Our marking robot needs a tank with at least 90 ml of usable ink, squeezed into a rear corner of its frame. Twenty a year.

Datum: the filler's axis on the floor plate, X to the rear, Y toward the robot's middle. The frame stands at x = 16 and y = -25. A wheel motor fills everything beyond x = -18 as far as y = 47. The filler's nut hangs down to z = 55, and the end of its 16 mm thread to z = 53.

The filler's spigot is 13.6 mm in diameter, comes straight down to z = 44 and must lift out freely with the deck. A rubber grommet made for a 17 mm hole in a 2 mm wall seals it.

The floor plate has M3 threads at (-18.5, 55) and (-18.5, 90). A filter with a 5 mm long M5 thread and sealing ring leads the ink away toward +Y. Grit should stay behind. The ink is not under pressure; air comes in through the filler's vented plug.

The space is a narrow slot, so the tank is a tall box, 28 x 120 x 50 mm, with 2 mm clear to the frame and 4 mm to the motor. PA12 powder printing makes it in one closed piece with no seam to leak. Loose powder comes out through the mouth. Sintered nylon can weep, so a dip in epoxy paint seals it.

Walls are 2 mm, which suits the grommet in the 17 mm mouth. The outlet lies 7 mm above the floor plate, so grit settles below it. Between outlet and spigot end the room holds 24 x 116 x 37 mm, about 100 ml.

A 2 mm wall is too thin for the filter's thread, so a boss 12 mm across and 8 mm long carries the M5. Both feet, 3 mm thick, stand on the motor's side but beyond its end, where there is room for screws.

CAD program (CadQuery, mm):

```python
"""Ink tank."""

import cadquery as cq

PITCH = {2.5: 0.45, 3: 0.5, 4: 0.7, 5: 0.8, 6: 1.0}
CLEAR = {2.5: 2.7, 3: 3.4, 4: 4.5, 5: 5.5, 6: 6.6}
TANK, TANK_WALL, TANK_END, TANK_MOUTH = (28, 120, 50), 2, 18, 17  # about 116 ml up to the spigot's end
TANK_FEET, TANK_FOOT = [(-18.5, 55), (-18.5, 90)], 3
TANK_BOSS, TANK_OUTLET_Z = (12, 8), 7  # grit settles under the outlet


def pad(x0, x1, y0, y1, z0, z1, radius):
    """A rectangular boss or pocket between two levels."""
    return (
        cq.Workplane("XY", origin=(x0, y0, z0))
        .box(x1 - x0, y1 - y0, z1 - z0, centered=False)
        .edges("|Z")
        .fillet(radius)
    )


TANK_OUTLET = (0, TANK[1] - TANK_END + TANK_BOSS[1], TANK_OUTLET_Z)


def make_ink_tank():
    """Stands on the bottom plate, with its mouth on the Z axis."""
    (width, length, high), wall = TANK, TANK_WALL
    tank = pad(-width / 2, width / 2, -TANK_END, length - TANK_END, 0, high, 6)
    for x, y in TANK_FEET:
        tank = tank.union(pad(x - 5, 0, y - 6, y + 6, 0, TANK_FOOT, 3))
    outlet = cq.Workplane("XZ", origin=TANK_OUTLET)
    tank = tank.union(outlet.circle(TANK_BOSS[0] / 2).extrude(TANK_BOSS[1]))
    tank = tank.cut(
        pad(wall - width / 2, width / 2 - wall, wall - TANK_END, length - TANK_END - wall, wall, high - wall, 6 - wall)
    )
    mouth = cq.Workplane("XY", origin=(0, 0, high)).circle(TANK_MOUTH / 2).extrude(-wall)
    tapped = outlet.circle((5 - PITCH[5]) / 2).extrude(TANK_BOSS[1] + wall)  # tapped M5
    screws = cq.Workplane("XY").pushPoints(TANK_FEET).circle(CLEAR[3] / 2).extrude(TANK_FOOT)
    return tank.cut(mouth).cut(tapped).cut(screws)


result = make_ink_tank()
```
